This is the body of a 5 L media bottle that is steamed at 121 °C, carried and poured by hand. Depths are below the rim.

- Neck: GL45, 45 x 4 mm right-hand thread, engaged from 7.5 to 18.5 mm deep.
- Cap: a 30.5 mm plug lip presses into a 30 mm bore at 2.7 mm; a 0.8 mm wide seat lands on the rim at 34.5 mm diameter. The cap's mouth is 22 mm deep.
- Snap-on pouring ring: bore 37.2 mm at the rim, 38.7 mm inside its skirt, and a 37.5 mm bead at 4.2 mm that must stay stretched 0.25 mm a side. Its foot is at 4.4 mm.
- Holds 5.3 L of hot medium; weighs 1.9 kg at most.
- Withstands 100 K of thermal shock; stands on a 10° slope.
- Within 200 mm diameter, rim at most 360 mm up.
- Half-litre scale, which must survive a later coating fused at 300 °C.
- 5,000 a year.

Thermal shock settles the material: borosilicate 3.3 expands about a third as much as soda-lime glass. It is blown in an iron mould and annealed, so the body is round, with a 36 mm heel and a 45° shoulder.

At 181 mm across and 332.5 mm to the rim it holds 5.4 L. The side wall is 3 mm, the shoulder 4 mm and the base 4.5 mm, for about 1.3 kg. It stands on a ring 109 mm across, with the middle of the base raised 2 mm.

The mouth flares to lead the plug lip into the bore, and leaves a flat rim for the seat. Outside, a barrel-shaped lip of 38.5 mm spreads the ring's bead, which then closes on a 38 mm groove. The groove runs on below the ring's foot, so a thumbnail can lift it.

The scale is fired enamel, which outlasts the coating oven and leaves the wall uncut. Its seven ticks, 1000 to 4000 mL, stay on the straight wall.

The part in build123d (millimetres):

```python
"""Bottle. Heights count up from the bench, with the rim at 332.5; HEIGHT includes the closed cap."""

import math
from build123d import *

DIAMETER, HEIGHT = 181, 336
THREAD_D = 45
BORE = 30
CAP_H = 25.5
CAP_TOP = 2
SEAT_D = 34.5
SEAT_H = 1.5
CEILING = CAP_H - CAP_TOP
CAP_Z = HEIGHT - CAP_H
HEEL_R, BLEND_R = 36, 20
SHOULDER_Z, SHOULDER_ANGLE = 206.5, 45
NECK_D, FLARE_D, FLARE_Z = 42, 49, 300
COLLAR_D, COLLAR_Z, COLLAR_H = 47.5, 304, 2.5
WALL, BASE, SHOULDER_WALL = 3, 4.5, 4
MOUTH_FLARE, MOUTH_H, RIM_R = 0.6, 2.5, 0.5  # the cone that leads the plug into the bore, and the rim's edges
PUNT_D = 76
RELIEF_W, RELIEF_H = 4, 1  # two ring steps lift the middle of the base
LIP_D, LIP_H, LIP_TAPER, LIP_BLEND = 38.5, 6.5, 0.55, 6  # barrel-shaped seat of the pouring ring
LIP_CREST = (1.7, 3)  # under the rim
GROOVE_DEPTH, GROOVE_RAMP = 0.25, 1.2  # the bead of the ring grips and seals just below the ramp, and a thumbnail gets under its foot
RIM_Z = CAP_Z + CEILING - SEAT_H
LEDGE_Z = RIM_Z - LIP_H
NECK_THREAD = (CAP_Z + 2.5, LEDGE_Z - 1)
MARKS_ML = range(1000, 4001, 500)
TICK_ANGLE, TICK_W, ENAMEL = 26, 0.9, 0.05
body_r, neck_r, bore_r, thread_r, lip_r, punt_r = (d / 2 for d in (DIAMETER, NECK_D, BORE, THREAD_D, LIP_D, PUNT_D))
room_r = body_r - WALL


def shoulder(r, depth=0):
    """The point at radius r on the shoulder's cone, or at a depth under it."""
    angle = math.radians(SHOULDER_ANGLE)
    return r, SHOULDER_Z + (body_r - r) * math.tan(angle) - depth / math.cos(angle)


BOTTLE_OUTSIDE = [
    (0, 2 * RELIEF_H), (punt_r, 2 * RELIEF_H, 6), (punt_r + RELIEF_W, RELIEF_H, 6),  # base
    (punt_r + 2 * RELIEF_W, RELIEF_H, 6), (punt_r + 3 * RELIEF_W, 0, 6),
    (body_r, 0, HEEL_R), (*shoulder(body_r), BLEND_R), (*shoulder(FLARE_D / 2), BLEND_R), (neck_r, FLARE_Z, BLEND_R),  # body
    (neck_r, COLLAR_Z - 0.5, 1.5), (COLLAR_D / 2, COLLAR_Z, 1.2), (COLLAR_D / 2, COLLAR_Z + COLLAR_H, 1.2),  # collar
    (thread_r, COLLAR_Z + COLLAR_H + 0.8, 1), (neck_r, CAP_Z - 0.5, 2),
    (neck_r, NECK_THREAD[0] - 1.5, 1), (thread_r, NECK_THREAD[0]), (thread_r, NECK_THREAD[1]), (neck_r, LEDGE_Z, 1),  # thread
    (lip_r - GROOVE_DEPTH, LEDGE_Z, 1), (lip_r - GROOVE_DEPTH, RIM_Z - LIP_CREST[1] - GROOVE_RAMP, 2),  # groove
    (lip_r, RIM_Z - LIP_CREST[1], 2.5), (lip_r, RIM_Z - LIP_CREST[0], LIP_BLEND), (lip_r - LIP_TAPER, RIM_Z, RIM_R), (0, RIM_Z),  # lip
]
BOTTLE_ROOM = [
    (0, BASE + 2 * RELIEF_H), (punt_r, BASE + 2 * RELIEF_H, BLEND_R), (punt_r + 3 * RELIEF_W, BASE, BLEND_R),  # floor
    (room_r, BASE, HEEL_R - BASE), (*shoulder(room_r, SHOULDER_WALL), BLEND_R),
    (*shoulder(FLARE_D / 2 - SHOULDER_WALL, SHOULDER_WALL), BLEND_R + SHOULDER_WALL), (bore_r, CAP_Z, BLEND_R),
    (bore_r, RIM_Z - MOUTH_H, 1.5), (bore_r + MOUTH_FLARE, RIM_Z, RIM_R), (SEAT_D / 2, RIM_Z), (SEAT_D / 2, RIM_Z + 1), (0, RIM_Z + 1),  # mouth
]


def revolved(section):
    """The solid that a half section sweeps about Z."""
    with BuildPart() as solid:
        with BuildSketch(Plane.XZ) as sketch:
            with BuildLine():
                Polyline([corner[:2] for corner in section], close=True)
            make_face()
            for r, z, radius in (corner for corner in section if len(corner) == 3):
                fillet(sketch.vertices().sort_by_distance((r, z, 0))[0], radius)
        revolve(axis=Axis.Z)
    return solid.part


def mark_heights():
    """The levels at which the bottle holds the volumes of its scale."""
    level = SHOULDER_Z / 2
    held = split(revolved(BOTTLE_ROOM), Plane.XY.offset(level), Keep.BOTTOM).volume
    return [round(level + (1000 * ml - held) / (math.pi * room_r**2), 1) for ml in MARKS_ML]


marks = mark_heights()
with BuildPart() as bottle:
    add(revolved(BOTTLE_OUTSIDE), rotation=(0, 0, 90))  # seam at the back
    add(revolved(BOTTLE_ROOM), mode=Mode.SUBTRACT)
    with BuildSketch(Plane.YZ):  # ticks
        with Locations([(-body_r, z) for z in marks]):
            Rectangle(2 * ENAMEL, TICK_W)
    revolve(axis=Axis.Z, revolution_arc=TICK_ANGLE)
    with BuildSketch(Plane.YZ):  # the line that joins them
        with Locations((-body_r, (marks[0] + marks[-1]) / 2)):
            Rectangle(2 * ENAMEL, marks[-1] - marks[0] + TICK_W)
    revolve(axis=-Axis.Z, revolution_arc=math.degrees(TICK_W / body_r))

result = bottle.part
```
